- The floor of a shielded medical cart: ties its tube frame together and holds everything above.
- Datum: middle of the cart's front edge, x right, y back, with the frame's front edge at y = 5.
- Frame below: 490 x 570 mm outside, 40 mm tubes with 4 mm corner radii; cross tubes centred at y = 25, 150, 402 and 555.
- Rack, M6, reached only from above: x -20 and 150, y 331.5 and 491.5.
- Front cabinet, M5 threads in its feet, reached from below: x -72 and 194, y 117 and 221.
- Left cabinet, likewise: x -185 and -125, y 210 and 480.
- Four M6 tie rods, with nuts below: x -27 and 149, y 90 and 266.
- Load: 100 kg on a 206 mm disc at (61, 178); about 255 kg for the whole cart.
- 60 a year.

Some of what stands here is bolted from above and some from below, so the plate needs both threads and clearance holes. 6 mm of S235 gives an M6 bolt six full threads, so the rack needs no nuts in places that no hand reaches. The cabinets' feet and the tie rods get 6.6 mm holes. On the M5 screws that leaves 0.8 mm either way to line the cabinets up.

The outline is 475 x 555 mm, 7.5 mm inside the frame on every side. Less the tube's 4 mm radius, 3.5 mm of flat remains for a fillet weld along the edge.

The heavy disc lies across the cross tube at y = 150. Between the tubes, six windows with 10 mm corners take out 58,200 mm² x 6 mm, or 2.7 kg. They cost only laser time, as the outline is cut in the same run. The threads are tapped afterwards.

The model, in CadQuery:

```python
"""Deck. The origin is the middle of its top face, 290 mm behind the cart's front edge."""

import cadquery as cq

CLEAR = {3: 3.4, 4: 4.5, 5: 5.5, 6: 6.6}  # ISO 273, medium


def grid(across, along, at=(0, 0)):
    """The four corners of a hole pattern."""
    return [(at[0] + i * across / 2, at[1] + j * along / 2) for i in (-1, 1) for j in (-1, 1)]


BASE_W = 500
BASE_D = 580
FRAME_INSET = 5
DECK_T = 6
DECK_WINDOWS = [(-150, 88, 100, 76), (-150, 300, 100, 150), (-150, 445, 100, 40), (65, 360, 270, 38), (65, 452, 270, 52), (0, 517, 300, 26)]  # middle and size, between the rails
CABINET_W = 310
FRONT_X = 61
FRONT_Y0 = 35
FRONT_D = 268
FRONT_Y = FRONT_Y0 + FRONT_D / 2
TAB_HOLE = 22
FRONT_FEET = grid(CABINET_W - 2 * TAB_HOLE, 104, (FRONT_X, FRONT_Y))
TOWER_X = 65
TOWER_Y0 = 310
TOWER_D = 200
TOWER_Y1 = TOWER_Y0 + TOWER_D
LEFT_X = -165
LEFT_Y = 345
LEFT_FEET = grid(60, 270, (10, 0))
WELL_X, WELL_Y = FRONT_X, 178
TIE_PITCH = 176
TIE_RODS = grid(TIE_PITCH, TIE_PITCH, (WELL_X, WELL_Y))
RACK_Y0 = 318
RACK_Y = (RACK_Y0 + TOWER_Y1) / 2
RACK_BOLTS = grid(170, 160, (0, -2.5))


def slab(w, h, t, r, at=(0, 0)):
    """A plate under z = 0."""
    return (
        cq.Workplane("XY", origin=(at[0], at[1], -t))
        .box(w, h, t, centered=(True, True, False))
        .edges("|Z")
        .fillet(r)
    )


def rack_bolts():
    return [(TOWER_X + x, RACK_Y + y) for x, y in RACK_BOLTS]


def left_feet():
    return [(LEFT_X + x, LEFT_Y + y) for x, y in LEFT_FEET]


cart = cq.Workplane("XY", origin=(0, -BASE_D / 2, 0))
deck = (
    slab(BASE_W - 5 * FRAME_INSET, BASE_D - 5 * FRAME_INSET, DECK_T, 10)
    .copyWorkplane(cart)
    .pushPoints(rack_bolts())
    .hole(6)
    .copyWorkplane(cart)
    .pushPoints(left_feet() + FRONT_FEET + TIE_RODS)
    .hole(CLEAR[6])
)
for x, y, w, h in DECK_WINDOWS:
    deck = deck.cut(slab(w, h, DECK_T, 10, at=(x, y - BASE_D / 2)))

result = deck
```
